- Job: close the gap between a removable front panel and the side plate of a steel mechanism case, and stiffen the plate's front edge.
- Datum: x from the case's middle, y rearward from a plane 5 mm in front of the case, z from the floor.
- The side plate is 4 mm thick, with its inner face at x 376. Its front edge is at y 5 and runs from z 56 to 568.
- The panel's side edge is at x 367. Its 2 mm face lies from y 16 to 18. It comes off straight forward and must not rub.
- A floor sill begins at y 18, behind the panel. Above z 573 a crossbeam lies across the front.
- Loads: knocks in handling only.
- Indoor air; the case is painted after assembly.
- Both sides of the case need one, so 1200 a year.

Between panel and side plate there is a slot 9 mm wide, open to the mechanism. A flat bar fills it: 8 mm of steel leaves 1 mm beside the panel, enough for it to come off without rubbing.

The bar is 12 mm deep and starts flush with the plate's front edge at y 5. It ends at y 17, so it overlaps the panel's face by 1 mm in depth and stays 1 mm clear of the floor sill. At 512 mm it is as long as the plate's front edge and ends 5 mm below the crossbeam.

It also stiffens that edge. Bent sideways, a bar 8 mm thick is (8/4)³ = 8 times as stiff as the same width of 4 mm sheet.

S235 flat bar needs only sawing to length. It is welded to the plate and coated with the frame, and the same piece fits both sides.

The model, in build123d:

```python
"""Edge bar. Here x is measured from the bar's own middle, which lies at x 372 or -372 in the case; y and z are the case's."""

from build123d import *

RIGHT = (1, 0, 0)
REAR = (0, 1, 0)
UP = (0, 0, 1)
CASE_FRONT = 5
CASE_BOTTOM = 56
STEP_Z = 568
PLANES = {"X": Plane.YZ, "Y": Plane.XZ, "Z": Plane.XY}
WAYS = {"X": Vector(RIGHT), "Y": Vector(REAR), "Z": Vector(UP)}


def panel(u0, u1, v0, v1, radius=0):
    with BuildSketch() as sketch:
        with Locations(((u0 + u1) / 2, (v0 + v1) / 2)):
            RectangleRounded(u1 - u0, v1 - v0, radius) if radius else Rectangle(u1 - u0, v1 - v0)
    return sketch.sketch


def prism(axis, start, end, sketch, mode=Mode.ADD):
    """Extrudes a sketch along X (drawn in y, z), Y (x, z) or Z (x, y)."""
    extrude(Pos(WAYS[axis] * start) * (PLANES[axis] * sketch), amount=end - start, dir=WAYS[axis], mode=mode)


with BuildPart() as bar:
    prism("Z", CASE_BOTTOM, STEP_Z, panel(-4, 4, CASE_FRONT, CASE_FRONT + 12))

result = bar.part
```
